We need the right half of the lower jaw's hide for a life-size moving T-rex that stands outdoors.

Take the jaw's hinge as datum. The sculpted jaw reaches 470 mm behind it, 1,295 mm ahead and 755 mm below, and is about 525 mm wide on this side. It swings down 55° in 0.6 s, and its rear must slide inside the cheek without opening a gap.

It meets the left half on the middle plane. Bent steel hoops will be fitted to its inside and glued. The jaw's frame and bearings lie at the hinge, up to 255 mm to the side. A throat curtain of 240 mm radius, 370 mm to the side, is glued in there too. Seven teeth, 36 mm across at the root, stand along the lip from 930 to 1,255 mm ahead. Rain gets in and must get out. We build 30 a year.

The jaw is thrown open in 0.6 s, so the hide has to be light, and thirty sculpted copies a year call for a mould. I make it a foam shell with a 30 mm wall. It is open on the middle plane, so it pulls off its core sideways.

The heel is nearly round about the hinge, at 470 to 520 mm radius, so it keeps its place in the cheek as the jaw swings. The part of it that would stand inside the skull's hollow is cut away. A pocket at the hinge, 340 mm to the side, clears the frame and bearings.

Creases and horny plates are moulded in. Each tooth gets a flat seat 22 mm square for its glue. At the lowest place, 1,060 mm ahead of the hinge, the seam has half of a 30 x 10 mm drain slot.

The part in FreeCAD (millimetres):

```python
"""Right jaw skin."""

import math
import FreeCAD as App
import Part
from FreeCAD import Vector

JAW_X, JAW_Z = 1360, 2870  # jaw hinge, at the centre of the jaw's round heel so that this slides past the throat
WALL = 30  # moulded foam weighs as much as 80 of carved foam with its skin


class Form:
    """Half of a sculpted body, on the +y side of its middle plane."""

    def __init__(self, rows, pitch=None, swells=(), creases=(), plates=()):
        self.rows = rows  # rungs in side view: x, z of one edge; x, z of the other; half width; where the width lies, 0 to 1; fullness at each edge
        self.pitch = pitch  # size of a scale along and across, and its factor at the last row; each scale is flat
        self.swells = swells  # muscles, ridges and hollows: reach, height, then the line in side view
        self.creases = creases  # depth, then the line in side view
        self.plates = plates  # horny plates: from x, their size, depth of the cracks


def upright(*rows):
    """Rungs from rows of x, lowest z, highest z, half width, z of that width, fullness above and below."""
    return tuple((x, top, x, low, w, (top - mid) / (top - low), above, below) for x, low, top, w, mid, above, below in rows)


NOSTRIL = ((2670, 2765), (2705, 2675))
HEAD = Form(
    upright((250, 2760, 3990, 560, 3200, 2.1, 2.3), (400, 2785, 4010, 518, 3280, 2.1, 2.3), (620, 2740, 4040, 495, 3300, 2.2, 2.4), (850, 2640, 4045, 470, 3250, 2.2, 2.3),
            (1080, 2680, 3980, 475, 3180, 2.2, 2.3), (1330, 2830, 3835, 500, 3080, 2.3, 3), (1560, 2790, 3690, 490, 2950, 2.5, 4.5), (1800, 2770, 3540, 420, 2900, 2.7, 6),
            (1950, 2700, 3450, 385, 2840, 2.7, 6), (2070, 2520, 3350, 360, 2680, 2.7, 6), (2220, 2445, 3240, 335, 2590, 2.8, 6), (2420, 2420, 3135, 295, 2550, 2.9, 6),
            (2590, 2430, 3025, 235, 2550, 2.9, 6), (2690, 2440, 2925, 165, 2560, 2.7, 6), (2740, 2450, 2820, 90, 2570, 2.4, 5), (2760, 2490, 2700, 20, 2580, 2, 2)),
    swells=((115, 88, (1690, 3450), (1780, 3480), (1880, 3420), (1965, 3320)),  # brow horn
            (80, 52, (1670, 3450), (1655, 3350), (1670, 3230)),  # bar behind the eye
            (85, 44, (1990, 3300), (2050, 3210), (2140, 3130), (2350, 3025), (2540, 2900)),  # ridge along the snout
            (75, 22, (2040, 3150), (2000, 3030), (1995, 2900)),  # bar before the eye
            (70, 46, (1620, 3530), (1430, 3540), (1340, 3460), (1335, 3310)),  # rim of the temple
            (130, -40, (1490, 3410), (1460, 3250)),  # temple
            (175, -56, (1850, 3310), (1860, 3240)),  # eye socket
            (165, -45, (2170, 2930), (2370, 2830)),  # hollow of the snout
            (150, 45, (1230, 3200), (1420, 3010), (1600, 2930), (1850, 2950)),  # cheek bone
            (80, 10, (2060, 2630), (2200, 2520), (2450, 2490), (2680, 2500)),  # lip
            (28, -30, *NOSTRIL),
            (200, 35, (820, 3730), (1000, 3700)), (190, 32, (800, 3600), (820, 3380), (900, 3150)),  # neck muscles
            (90, -26, (1130, 3450), (1040, 3200), (1000, 2950))))
JAW = Form(
    upright((890, 2720, 2980, 250, 2850, 2.2, 2.2), (930, 2580, 3120, 380, 2850, 2.6, 2.3), (1040, 2460, 3220, 465, 2850, 3.4, 2.4), (1200, 2375, 3230, 495, 2800, 4.5, 2.5),
            (1380, 2345, 3030, 485, 2740, 6, 2.6), (1560, 2335, 2795, 450, 2680, 8, 2.7), (1800, 2300, 2768, 385, 2650, 8, 2.8), (1950, 2250, 2695, 340, 2580, 8, 2.8),
            (2070, 2210, 2505, 295, 2420, 7, 2.8), (2220, 2165, 2405, 250, 2320, 6, 2.8), (2420, 2115, 2355, 208, 2270, 6, 2.8), (2550, 2130, 2340, 160, 2270, 6, 2.6),
            (2630, 2190, 2335, 90, 2280, 5, 2.3), (2655, 2250, 2320, 20, 2285, 2, 2)),
    (40, 42, 0.65),
    swells=((230, 30, (1220, 2800), (1330, 2650)), (110, -18, (1560, 2560), (1900, 2420)), (55, 14, (1560, 2740), (1850, 2700), (1960, 2610))),
    creases=((8, (1400, 2780), (1600, 2560), (1900, 2380)), (10, (1150, 2500), (1450, 2420), (1850, 2350)), (8, (1120, 3050), (1080, 2800), (1200, 2570))),
    plates=(0, 100, 4))
LOWER_TOOTH = (18, 62, 12)
LOWER_TEETH = ((2290, 190), (2360, 178), (2430, 160), (2495, 138), (2555, 108), (2595, 66), (2615, 22))
ROOT = 5  # teeth are bedded so deep in the foam
THROAT_R = 240
THROAT_Y = 370
THROAT_WALL = 15
HEAD_DRAIN = (30, 10, 120)
CHIN_DRAIN_X = 2420


def pairwise(items):
    return list(zip(items, items[1:]))


def running(steps):
    """The running total of some steps, from 0."""
    out = [0]
    for step in steps:
        out.append(out[-1] + step)
    return out


def bisect(marks, s):
    """How many of the rising marks are not beyond s."""
    return sum(1 for m in marks if m <= s)


def dot(a, b):
    return sum(u * v for u, v in zip(a, b))


def smooth(rows, step):
    """Rows at even steps, on curves that pass through the given ones and never overshoot them. step(f) is the step at the fraction f of the way."""
    gaps = [max(math.dist(a[:2], b[:2]), math.dist(a[2:4], b[2:4]), math.dist((a[0], *a[4:5]), (b[0], *b[4:5]))) for a, b in pairwise(rows)]
    rates = [[(v - u) / h for u, v in zip(a, b)] for (a, b), h in zip(pairwise(rows), gaps)]
    slopes = [rates[0], *([2 * p * q / (p + q) if p * q > 0 else 0 for p, q in zip(a, b)] for a, b in pairwise(rates)), rates[-1]]
    marks, spots, out = running(gaps), [0], []
    while spots[-1] < marks[-1]:
        spots.append(spots[-1] + step(spots[-1] / marks[-1]))
    for s in [s * marks[-1] / spots[-1] for s in spots]:
        k = min(bisect(marks, s), len(gaps)) - 1
        t, h = (s - marks[k]) / gaps[k], gaps[k]
        out.append(tuple(a + t * t * (3 - 2 * t) * (b - a) + t * (1 - t) * h * ((1 - t) * p - t * q) for a, b, p, q in zip(rows[k], rows[k + 1], slopes[k], slopes[k + 1])))
    return out


def arch(row, pitch=None, count=None):
    """Points at even steps over one rung, from edge to edge."""
    ax, az, bx, bz, w, mid, first, second = row[:8]
    fine = []
    for k in range(121):
        c, s = math.cos(k * math.pi / 120), math.sin(k * math.pi / 120) * (k < 120)
        n = first if c > 0 else second
        r = (abs(c) ** n + s**n) ** (-1 / n)
        f = mid - r * c * (mid if c > 0 else 1 - mid)
        fine.append((ax + (bx - ax) * f, w * r * s, az + (bz - az) * f))
    return divided(fine, count or max(round(sum(math.dist(a, b) for a, b in pairwise(fine)) / pitch), 6))


def divided(line, count):
    """The points that divide a line into equal steps."""
    run = running(math.dist(a, b) for a, b in pairwise(line))
    spots = [(bisect(run, run[-1] * k / count) - 1, run[-1] * k / count) for k in range(1, count)]
    return [line[0], *(between(line[i], line[i + 1], (s - run[i]) / (run[i + 1] - run[i])) for i, s in spots), line[-1]]


def between(a, b, f):
    return tuple(u + (v - u) * f for u, v in zip(a, b))


def shifted(p, way, by):
    return tuple(u + v * by for u, v in zip(p, way))


def unit(v):
    size = math.hypot(*v) or 1
    return tuple(u / size for u in v)


def laced(net, cut=None):
    """The triangles between neighbouring arches, as (arch, point) pairs. Their edges follow the creases."""
    for k, (p, q) in enumerate(pairwise(net)):
        cost = lambda i, j: math.dist(p[i], q[j]) + 3 * abs(cut[k][i] - cut[k + 1][j]) if cut else 0
        lag = lambda i, j: abs(i / (len(p) - 1) - j / (len(q) - 1)) * len(p)
        i = j = 0
        while i < len(p) - 1 or j < len(q) - 1:
            if j == len(q) - 1 or i < len(p) - 1 and (max(lag(i + 1, j), 1.3), cost(i + 1, j), lag(i + 1, j)) < (max(lag(i, j + 1), 1.3), cost(i, j + 1), lag(i, j + 1) + 1e-6):
                yield (k, i), (k + 1, j), (k, i + 1)
                i += 1
            else:
                yield (k, i), (k + 1, j), (k + 1, j + 1)
                j += 1


def outward(net):
    """The way out of the body at each point of a net."""
    sums = [[(0, 0, 0)] * len(row) for row in net]
    for corners in laced(net):
        a, b, c = (net[k][i] for k, i in corners)
        u, v = shifted(b, a, -1), shifted(c, a, -1)
        for k, i in corners:
            sums[k][i] = shifted(sums[k][i], (u[1] * v[2] - u[2] * v[1], u[2] * v[0] - u[0] * v[2], u[0] * v[1] - u[1] * v[0]), 1)
    sign = math.copysign(1, sum(n[1] for row in sums for n in row))
    return [[unit((sign * x, sign * y * (0 < i < len(row) - 1), sign * z)) for i, (x, y, z) in enumerate(row)] for row in sums]


def stroke(line):
    """The legs of a smooth line in side view, and its bounds."""
    points = smooth(line, lambda f: 50) if len(line) > 2 else line
    return pairwise(points), [f(p[k] for p in points) for k in (0, 1) for f in (min, max)]


def toward(line, x, z, reach):
    """The shortest way from x, z to a stroke in side view, or None beyond reach."""
    legs, (x0, x1, z0, z1) = line
    best = None
    if x0 - reach < x < x1 + reach and z0 - reach < z < z1 + reach:
        for (ax, az), (bx, bz) in legs:
            f = min(max(((x - ax) * (bx - ax) + (z - az) * (bz - az)) / ((bx - ax) ** 2 + (bz - az) ** 2), 0), 1)
            way = ax + (bx - ax) * f - x, az + (bz - az) * f - z
            if math.hypot(*way) < reach:
                best, reach = way, math.hypot(*way)
    return best


def swelling(swells, p, n):
    """How far the muscles lift the hide at p. They blend into each other, and die out toward the middle plane."""
    lifts = []
    for reach, height, line in swells:
        way = toward(line, p[0], p[2], reach)
        if way:
            lifts.append(height * math.cos(math.pi / 2 * math.hypot(*way) / reach) ** 2)
    return (math.hypot(*(h for h in lifts if h > 0)) + sum(h for h in lifts if h < 0)) * math.sin(math.pi / 2 * min(max(n[1], 0) / 0.45, 1))


def crack(p, n, size):
    """The way along the hide, and how far, from p to the edge of its horny plate."""
    x, y, z = (math.floor(v / size) for v in p)
    cells = [(i, j, k) for i in (x, x + 1) for j in (y, y + 1) for k in (z, z + 1)]
    seeds = [tuple(size * (c + 0.3 * math.sin(12 * i + 78 * j + 37 * k + 5 * m * (i + j - k))) for m, c in enumerate((i, j, k))) for i, j, k in cells]
    a, b = sorted(seeds, key=lambda s: math.dist(s, p))[:2]
    across = unit(shifted(b, a, -1))
    along = shifted(across, n, -dot(across, n))
    return unit(along), dot(shifted(between(a, b, 0.5), p, -1), across) / max(math.hypot(*along), 0.05)


def worked(base, sizes, form):
    """A plain net with all the muscles, creases and plates of a form, and the depth that is cut at each point."""
    swells = [(reach, height, stroke(line)) for reach, height, *line in form.swells]
    creases = [(depth, stroke(line)) for depth, *line in form.creases]
    net, cuts, normals = [list(row) for row in base], [[0] * len(row) for row in base], outward(base)
    for k in range(1, len(base) - 1):
        snap, count = 0.52 * sizes[k], len(base[k]) - 1
        for i, (p, n, before, after) in enumerate(zip(base[k], normals[k], divided(base[k - 1], count), divided(base[k + 1], count))):
            ring = unit(shifted(base[k][min(i + 1, count)], base[k][max(i - 1, 0)], -1))
            step = shifted(after, before, -1)
            step = shifted(step, ring, -dot(step, ring))
            grooves = []
            if n[1] > 0.2:
                for depth, line in creases:
                    way = toward(line, p[0], p[2], snap)
                    if way:
                        grooves.append(((way[0], -(n[0] * way[0] + n[2] * way[1]) / n[1], way[1]), depth))
            if p[0] > form.plates[0] and n[1] > 0.02:
                way, far = crack(p, n, form.plates[1])
                grooves.append((shifted((0, 0, 0), way, far), form.plates[2]))
            side = min(1, 1.5 * max(n[1], 0))
            cut = 0
            for way, depth in grooves:
                if math.hypot(*way) < snap and abs(dot(way, step)) < 0.27 * dot(step, step):
                    p, cut = shifted(p, way, 0.72), depth * side
                    break
            net[k][i], cuts[k][i] = shifted(p, n, swelling(swells, p, n) - cut), cut
    return net, cuts


def carved(form):
    along, across, last = form.pitch
    rows = smooth(form.rows, lambda f: along * (1 + (last - 1) * f))
    sizes = [across * last ** (k / len(rows)) for k in range(len(rows))]
    return worked([arch(row, size) for row, size in zip(rows, sizes)], sizes, form)


def sunk(form, depth, step):
    """The rows of a form, so far under its hide."""
    rows, out = smooth(form.rows, lambda f: step), []
    for k, (ax, az, bx, bz, w, *rest) in enumerate(rows):
        ux, uz = unit((bx - ax, bz - az))
        dax, daz, dbx, dbz, dw, *_ = shifted(rows[min(k + 1, len(rows) - 1)], rows[max(k - 1, 0)], -1)
        run_a, run_b = abs(dax * uz - daz * ux) + 1, abs(dbx * uz - dbz * ux) + 1
        a, b, c = (depth * min(math.hypot(1, s), 2) for s in ((dax * ux + daz * uz) / run_a, (dbx * ux + dbz * uz) / run_b, 2 * dw / (run_a + run_b)))
        if w - c > 6 and math.dist((ax, az), (bx, bz)) - a - b > 12:
            out.append((ax + ux * a, az + uz * a, bx - ux * b, bz - uz * b, w - c, *rest))
    return out


def under(form, depth, step=90, count=16, past=(0, 0)):
    """A plain net so far under the hide. It follows the hollows, and runs on past the ends that are open."""
    net = [arch(row, count=count) for row in sunk(form, depth, step)]
    broad = [(reach, height, stroke(line)) for reach, height, *line in form.swells if height < 0 or reach > 2 * step]
    net[1:-1] = [[shifted(p, (0, 1, 0), n[1] * swelling(broad, p, n)) for p, n in zip(row, ways)] for row, ways in zip(net, outward(net))][1:-1]
    for end, inner, by in ((0, 1, past[0]), (-1, -2, past[1])):
        way = unit(shifted(between(net[end][0], net[end][-1], 0.5), between(net[inner][0], net[inner][-1], 0.5), -1))
        net[end] = [shifted(p, way, by) for p in net[end]]
    return net


def facet(points):
    corners = [Vector(*p) for p in points]
    return Part.Face(Part.makePolygon(corners + corners[:1]))


def scales(net, cut=None):
    """Flat faces between the points of a net."""
    return [facet([net[k][i] for k, i in corners]) for corners in laced(net, cut)]


def flipped(net):
    return [[(x, -y, z) for x, y, z in row] for row in net]


def enclosed(faces):
    """The solid within faces that meet edge to edge."""
    skin = Part.makeCompound(faces)
    skin.sewShape()
    solid = Part.makeSolid(skin.Shells[0])
    if solid.Volume < 0:
        solid.reverse()
    return solid


def half(net, cut=None):
    """The solid between a net and its middle plane."""
    return enclosed([*scales(net, cut), facet(net[0]), facet(net[-1]), facet([row[0] for row in net] + [row[-1] for row in net[::-1]])])


def whole(net):
    """The solid between a net and its mirror image."""
    other = flipped(net)
    return enclosed([*scales(net), *scales(other), *(facet(net[k] + other[k][-2:0:-1]) for k in (0, -1))])


def hide(form, side):
    """The carved half of a form: 1 on +y, -1 on -y."""
    solid = half(*carved(form))
    return solid if side > 0 else solid.mirror(Vector(0, 0, 0), Vector(0, 1, 0))


def room(form, past=(0, 0), wall=WALL, step=90):
    return whole(under(form, wall, step, 16, past))


def less(solid, *cutters):
    """What is left of a solid, without the offcuts."""
    return max(solid.cut(list(cutters)).Solids, key=lambda s: s.Volume)


def row_at(rows, x):
    """The upright rung at x."""
    fine = smooth(rows, lambda f: 20)
    k = min(max(bisect([r[0] for r in fine], x), 1), len(fine) - 1)
    return between(fine[k - 1], fine[k], (x - fine[k - 1][0]) / (fine[k][0] - fine[k - 1][0]))


def height_at(rows, x, y=0, top=True):
    """The z of the hide over or under x, y."""
    _, high, _, low, w, mid, above, below = row_at(rows, x)
    middle, (edge, n) = high + (low - high) * mid, (high, above) if top else (low, below)
    return middle + (edge - middle) * (1 - (y / w) ** n) ** (1 / n)


def centred_box(length, width, height, centre):
    return Part.makeBox(length, width, height, centre - Vector(length / 2, width / 2, height / 2))


def lower_teeth(side):
    return [Vector(x, side * y, height_at(JAW.rows, x, y) - ROOT) for x, y in LOWER_TEETH]


def seats(radius, places, wide=1.2):
    """The flat seats that teeth are glued on."""
    return [centred_box(wide * radius, wide * radius, 40, at + Vector(0, 0, 20)) for at in places]


def head_drain(form, x):
    return centred_box(*HEAD_DRAIN, Vector(x, 0, height_at(form.rows, x, top=False)))


def make_right_jaw_skin():
    side = -1
    gullet = centred_box(THROAT_R, 2 * (THROAT_Y - 2 * THROAT_WALL), 200, Vector(JAW_X + THROAT_R / 2 - 40, 0, JAW_Z - 60))  # for the jaw's frame and bearings
    return less(hide(JAW, side), room(JAW, (-12, 0), step=110), room(HEAD, (5, 0)), gullet, head_drain(JAW, CHIN_DRAIN_X), *seats(LOWER_TOOTH[0], lower_teeth(side)))


result = make_right_jaw_skin()
Part.show(result)
```
